- Insulates one coil side from the stator iron in a 200 V class motor. Class B temperatures, varnished winding.
- The slot, measured from the motor's axis: 2.54 mm wide at radius 14.2, with straight flanks that widen to a round end of radius 2.17 centred at 19.5. Inside 14.2 it narrows to a 1.4 mm mouth.
- The stack is 42 mm long, of punched sheets.
- 44 turns of 0.53 mm enamelled wire go in through the mouth, after this part is in place.
- A separate closing piece then slides in along the slot and overlaps this part's inner faces.
- Creepage from wire to iron at the stack's ends: at least 2.5 mm.
- 18 in each motor, 180,000 a year.

Space in the slot belongs to copper, so the insulation is a thin film: 0.2 mm PET, which suits class B. It is die-cut as a rectangle and formed hot over a mandrel, which is quick at 180,000 a year.

The section is a U that follows the slot with 0.02 mm of play, round at the bottom and straight up both flanks. Its legs stop at radius 14.2, where the slot starts to narrow. That leaves the mouth free for winding and gives the closing piece two straight faces to lap.

The length is 47 mm: the 42 mm stack and a 2.5 mm cuff at each end. The cuffs give the creepage, and keep the wire off the sharp edges of the end sheets where it turns out of the slot.

CAD program (FreeCAD, mm):

```python
"""Slot liner."""

import math
import FreeCAD as App
import Part
from FreeCAD import Vector

SHEETS = 84
SHEET_T = 0.5
STACK = SHEETS * SHEET_T
SLOTS = 18
SLOT_R = 19.5
SLOT_END = 2.17
NECK_R = 14.2
SLOT_ANGLE = 360 / SLOTS
LINER_T = 0.2
LINER_PLAY = 0.02
CUFF = 2.5


def polar(r, angle):
    return r * math.cos(math.radians(angle)), r * math.sin(math.radians(angle))


def flank(x, inset=0):
    """A point on the side of the slot that lies along x; the teeth have parallel sides."""
    half = math.radians(SLOT_ANGLE / 2)
    return x, (SLOT_END - inset - (SLOT_R - x) * math.sin(half)) / math.cos(half)


def pear(inset=0):
    """A slot, or what lies an inset within it: straight flanks and a round end."""
    neck, (dx, dy) = flank(NECK_R, inset), polar(SLOT_END - inset, 90 + SLOT_ANGLE / 2)
    side = [(SLOT_R + dx, dy), neck]
    points = [Vector(x, y, 0) for x, y in side]
    points += [Vector(x, -y, 0) for x, y in reversed(side)]
    sides = Part.makePolygon(points)
    end = Part.Arc(points[-1], Vector(SLOT_R + SLOT_END - inset, 0, 0), points[0])
    return Part.Face(Part.Wire(sides.Edges + [end.toShape()]))


length = Vector(0, 0, STACK + 2 * CUFF)
outer = pear(LINER_PLAY).extrude(length)
inner = pear(LINER_PLAY + LINER_T).extrude(length)
liner = outer.cut(inner).translated(Vector(0, 0, -CUFF))

result = liner
Part.show(result)
```
